Two flexible blades on a robot vacuum's main roller wipe fine dust off hard floors, between two rows of bristles. Measured from the roller's axis, each blade's slot has its floor at 8.2 mm and its mouth at 11 mm; it is 1.6 mm wide and 167 mm long between the end caps. The bristles reach 20 mm and the housing round the roller has a radius of 21.5 mm. The axis floats, and can sink to 18.6 mm above the floor. The roller turns at 1,300 rpm among grit, hair, kitchen grease and damp. Yearly need: 200,000 blades.

The blade has a constant section, so it can be a plain strip cut from rubber sheet with a steel-rule die. It needs no mould of its own.

NBR stands up to abrasion and kitchen grease. At 1.5 mm thick the strip slides into the 1.6 mm slot with room for adhesive, and 2.8 mm of its width is held there.

It is 10.8 mm wide, so its tip runs at a radius of 19 mm. That is 1 mm inside the bristles, which touch first. As they bend and the roller sinks to 18.6 mm, the blade wipes the floor with up to 0.4 mm of overlap. The housing stays 2.5 mm away. A length of 166 mm leaves 0.5 mm at each end cap.

The part in FreeCAD (millimetres):

```python
"""Roller blade."""

import FreeCAD as App
import Part
from FreeCAD import Vector

WALL = 2.0
ROLLER_D = 40.0
ROLLER_L = 171.0

CORE_L = ROLLER_L - 2 * WALL
GROOVE_R = 8.2
BLADE_T = 1.5

result = Part.makeBox(
    ROLLER_D / 2 - 1 - GROOVE_R,
    CORE_L - 1,
    BLADE_T,
    Vector(GROOVE_R, -CORE_L / 2 + 0.5, 0),
)
Part.show(result)
```
